This plate joins the plastic socket of an above-knee prosthesis to the alignment receiver below it. Measured from its lower face: the receiver is 50 mm square and holds it with four M6 screws on a 36 mm square, which enter by 10 mm; the socket's rounded end begins 20.5 mm up and is bedded in resin poured on the plate. Glass-fibre casting tape is then wound round socket and plate, and must hold the plate against pull and twist. At toe-off the joint carries 2,490 N and 140 N m. It meets sweat, and 200 are needed a year.

Resin takes the push, so the shape has to give the wet tape something to grip. I make a 50 mm foot, 6 mm thick, then a 45 mm neck 7.5 mm high, then a 54 mm flange of 4 mm. The tape fills the groove under the flange and cannot pull off. The square neck, and two 17 mm notches through the full height, stop it turning. In all it stands 17.5 mm high, which leaves 3 mm of resin under the socket.

The M6 threads are 12 mm deep for the 10 mm of screw. Two screws take the tipping moment over 43 mm: 140 N m / 0.043 m / 2 = 1.6 kN each, easy for 7075 aluminium. The neck leaves 1.5 mm of wall outside the threads. A 24 mm bore runs through the middle. Until the resin has set, a greased plug must fill the bore, modelling clay both notches, and a rim of adhesive tape must stand round the flange, or the resin runs out from under the socket. Clay and rim come off before the glass-fibre tape is wound. The plate is milled, and a disc cutter makes the groove. It is left bare, so how it stands sweat is to be tested.

The part in build123d (millimetres):

```python
"""Socket plate."""

import math
from typing import NamedTuple
from build123d import *

PLATE_THICK, PLATE_BORE = 6, 24
ANCHOR_NECK, ANCHOR_FLANGE = (45, 4, 7.5), (54, 12, 4)  # side, corner radius, height: the tape is wound into the groove under the flange
BOLT_SQUARE = 36  # four-hole socket pattern, M6
RECEIVER_SIDE = 50
RECEIVER_R = 7
NOTCH_WIDE = 17
NOTCH_FACE = 19
NOTCH_R = 3.5
ANCHOR_HIGH = PLATE_THICK + ANCHOR_NECK[2] + ANCHOR_FLANGE[2]


def rounded(points):
    """A face through corners (x, y) or (x, y, radius)."""
    ends = []
    for a, b, c in zip(points[-1:] + points[:-1], points, points[1:] + points[:1]):
        corner = Vector(*b[:2])
        back, on = (Vector(*a[:2]) - corner).normalized(), (Vector(*c[:2]) - corner).normalized()
        r, half = b[2] if len(b) > 2 else 0, math.radians(back.get_angle(on)) / 2
        reach = r / math.tan(half) if r else 0
        ends.append((corner + back * reach, r and corner + (back + on).normalized() * (r / math.sin(half) - r), corner + on * reach))
    edges = []
    for (start, crown, end), following in zip(ends, ends[1:] + ends[:1]):
        if isinstance(crown, Vector):
            edges.append(Edge.make_three_point_arc(start, crown, end))
        edges.append(Edge.make_line(end, following[0]))
    return upward(Face(Wire(edges)))


def upward(face):
    return face if face.normal_at().Z > 0 else -face


def half_section(profile):
    """A turned piece's half section through (radius, z); a third number is the radius of the arc that leads there, positive anticlockwise."""
    edges = []
    for a, b in zip(profile[-1:] + profile[:-1], profile):
        start, end = Vector(*a[:2]), Vector(*b[:2])
        if len(b) > 2:
            chord = end - start
            rise = b[2] - math.copysign(math.sqrt(b[2] ** 2 - chord.length ** 2 / 4), b[2])
            edges.append(Edge.make_three_point_arc(start, (start + end) / 2 + Vector(chord.Y, -chord.X).normalized() * rise, end))
        else:
            edges.append(Edge.make_line(start, end))
    return Plane.XZ * Face(Wire(edges))


class Drilled(NamedTuple):
    """A hole: d to depth, ending in the drill's point unless flat; tapped or reamed to reach; its mouth sunk at 90 degrees."""
    at: tuple
    along: tuple
    d: float
    depth: float
    tap: float = 0
    ream: float = 0
    reach: float = 0
    pitch: float = 0
    sink: float = 0
    flat: bool = False

    def solid(self):
        r, wide = self.d / 2, (self.tap or self.ream or self.d) / 2
        mouth = [(self.sink / 2, 0), (wide, self.sink / 2 - wide)] if self.sink else [(wide, 0)]
        step = [(wide, self.reach), (r, self.reach)] if wide > r else []
        tip = self.depth + (0 if self.flat else r / math.tan(math.radians(59)))
        return Plane(self.at, z_dir=self.along) * Solid.revolve(half_section([(0, 0), *mouth, *step, (r, self.depth), (0, tip)]), 360, Axis.Z)

    def thread(self, begins=0):
        start, end = (list(Vector(self.at) + Vector(self.along).normalized() * depth) for depth in (begins, self.reach))
        return {"male": False, "d": self.tap, "pitch": self.pitch or COARSE[self.tap], "from": start, "to": end}


COARSE = {2: 0.4, 2.5: 0.45, 3: 0.5, 4: 0.7, 5: 0.8, 6: 1, 8: 1.25}
UP = (0, 0, 1)
SIDES = (-1, 1)


def tapped(at, along, size, reach, pitch=0, **more):
    lead = pitch or COARSE[size]
    return Drilled(at, along, round(size - lead + 0.001, 2 if size <= 3 else 1), reach + 2 * lead, tap=size, reach=reach, pitch=pitch, **more)


def drill(holes):
    for hole in holes:
        add(hole.solid(), mode=Mode.SUBTRACT)


def box_outline(length, width, r):
    return rounded([(x * length / 2, y * width / 2, r) for x, y in ((1, 1), (-1, 1), (-1, -1), (1, -1))])


BOLT_PLACES = [(x * BOLT_SQUARE / 2, y * BOLT_SQUARE / 2) for x in SIDES for y in SIDES]


def notches():
    return [Pos(0, side * (NOTCH_FACE + 10)) * box_outline(NOTCH_WIDE, 20, NOTCH_R) for side in SIDES]


PLATE_HOLES = [tapped((x, y, 0), UP, 6, 12) for x, y in BOLT_PLACES]


def anchor():
    """Foot, neck and flange; the tape that fills the square groove and the notches holds it against pull and twist."""
    foot = 0
    with BuildPart() as piece:
        for side, r, high in ((RECEIVER_SIDE, RECEIVER_R, PLATE_THICK), ANCHOR_NECK, ANCHOR_FLANGE):
            extrude(Plane.XY.offset(foot) * box_outline(side, side, r), high)
            foot += high
        for notch in notches():
            extrude(notch, ANCHOR_HIGH, mode=Mode.SUBTRACT)
    return piece.part


with BuildPart() as piece:
    add(anchor())
    drill([Drilled((0, 0, 0), UP, PLATE_BORE, ANCHOR_HIGH + 1), *PLATE_HOLES])

result = piece.part
```
